This frame is the middle section of a 60 mm servo motor: it grips the stator against 0.955 N m, passes its heat forward at a case temperature of about 70 °C, and is needed 20,000 times a year. From its front face and the motor axis, the steel stator (54.08 ±0.04 mm across) runs from 3 to 21 mm, with resin cast behind it; a 53.37 mm flange spigot enters 1.4 mm at the front, and a 53.97 mm bracket spigot enters 1.5 mm at the rear face, 25.5 mm back. Four M3 screws pass through at radius 31 mm (30°, then every 90°), a 2 mm dowel enters each end by 3 mm at radius 29.5 mm and 250°, and the frame must stay inside a 60 mm square and clear 8.5 mm screw heads centred at ±24.75, ±24.75 mm.

Apart from two blind dowel holes, everything outside the bore runs straight through, so the frame is a 6063-T6 extrusion, sawn, faced and bored. The 3.4 mm screw holes come with the profile, which has a void in each of its eight lobes. Corner walls 20 mm from the axis pass the screw heads with 0.5 mm to spare and leave about 2.5 mm of metal outside the bore.

The bore is 54 JS7, a nominal shrink fit of 0.08 mm. Warming by 50 K costs 50 × 11.5e-6 × 54 = 0.03 mm. That is more than the loosest fit, 0.025 mm, if steel and frame are equally warm, so the resin's bond has to back it up and the grip needs a hot test. The first 3 mm are bored only 53.4 mm, which leaves a 0.3 mm ledge to stop the stator at its depth. Dowel holes of 2.1 mm leave the centring to the spigots.

The model, in FreeCAD:

```python
"""Stator frame."""

import math
import FreeCAD as App
import Part
from FreeCAD import Vector

SIDE = 60
RELIEF = 20  # from the axis to the walls of the corner reliefs
EDGE_R, ROOT_R = 2.5, 3
FLANGE_L = 9.5
FRAME_L = 25.5
FRAME_Z = FLANGE_L
TIE_R, SCREW_R = 31, 30  # the four screws that pass through, and four voids that stay empty, each set like a pinwheel
TIE_ANGLE, COVER_ANGLE = 30, 60
M3_CLEAR = 3.4
DOWEL_DEPTH = 3.5
DOWEL_R = 29.5
DOWEL_ANGLE = 250
DOWEL_SLIP_D = 2.1  # a dowel fits one piece, and is free in the next, which its spigot centres
LEAD_IN = 0.3
STACK_Z = 12.5
STATOR_D = 54
FRAME_STOP_D = 53.4


def tan(degrees):
    return math.tan(math.radians(degrees))


def polar(radius, angle):
    return radius * math.cos(math.radians(angle)), radius * math.sin(math.radians(angle))


def circle_of(radius, count, first):
    return [polar(radius, first + 360 * k / count) for k in range(count)]


TIE_HOLES = circle_of(TIE_R, 4, TIE_ANGLE)
COVER_HOLES = circle_of(SCREW_R, 4, COVER_ANGLE)
DOWEL_AT = polar(DOWEL_R, DOWEL_ANGLE)


def turned_by(points, angle):
    c, s = polar(1, angle)
    return [(x * c - y * s, x * s + y * c) for x, y in points]


def body():
    """The square with its four corner reliefs."""
    flat = SIDE / 2
    corner = [(flat, RELIEF), (RELIEF, RELIEF), (RELIEF, flat)]
    points = [Vector(x, y, 0) for k in range(4) for x, y in turned_by(corner, 90 * k)]
    block = Part.Face(Part.makePolygon(points + points[:1])).extrude(Vector(0, 0, FRAME_L))

    def upright_at(radius):
        """The upright edges at a distance from the axis."""
        return [
            e for e in block.Edges
            if abs(e.BoundBox.ZLength - FRAME_L) < 0.01
            and abs(math.hypot(e.CenterOfMass.x, e.CenterOfMass.y) - radius) < 0.01
        ]

    block = block.makeFillet(ROOT_R, upright_at(math.hypot(RELIEF, RELIEF)))
    return block.makeFillet(EDGE_R, upright_at(math.hypot(flat, RELIEF)))


def dowel_hole():
    radius = DOWEL_SLIP_D / 2
    tip = radius / tan(59)
    hole = Part.makeCylinder(radius, DOWEL_DEPTH, Vector(0, 0, -DOWEL_DEPTH))
    return hole.fuse(Part.makeCone(0, radius, tip, Vector(0, 0, -DOWEL_DEPTH - tip)))


def frame_bore():
    stator_r, stop_r = STATOR_D / 2, FRAME_STOP_D / 2
    step = STACK_Z - FRAME_Z
    return Part.makeCylinder(stop_r, FRAME_L).multiFuse([
        Part.makeCylinder(stator_r, FRAME_L - step, Vector(0, 0, step)),
        Part.makeCone(stator_r, stator_r + LEAD_IN, LEAD_IN, Vector(0, 0, FRAME_L - LEAD_IN)),
        Part.makeCone(stop_r + LEAD_IN, stop_r, LEAD_IN),
    ])


frame = body()
for x, y in TIE_HOLES + COVER_HOLES:  # the profile has a void in each lobe
    frame = frame.cut(Part.makeCylinder(M3_CLEAR / 2, FRAME_L, Vector(x, y, 0)))
frame = frame.cut(frame_bore())
frame = frame.cut(dowel_hole().translated(Vector(*DOWEL_AT, FRAME_L)))
frame = frame.cut(dowel_hole().rotated(Vector(0, 0, 0), Vector(1, 0, 0), 180).translated(Vector(*DOWEL_AT, 0)))

result = frame
Part.show(result)
```
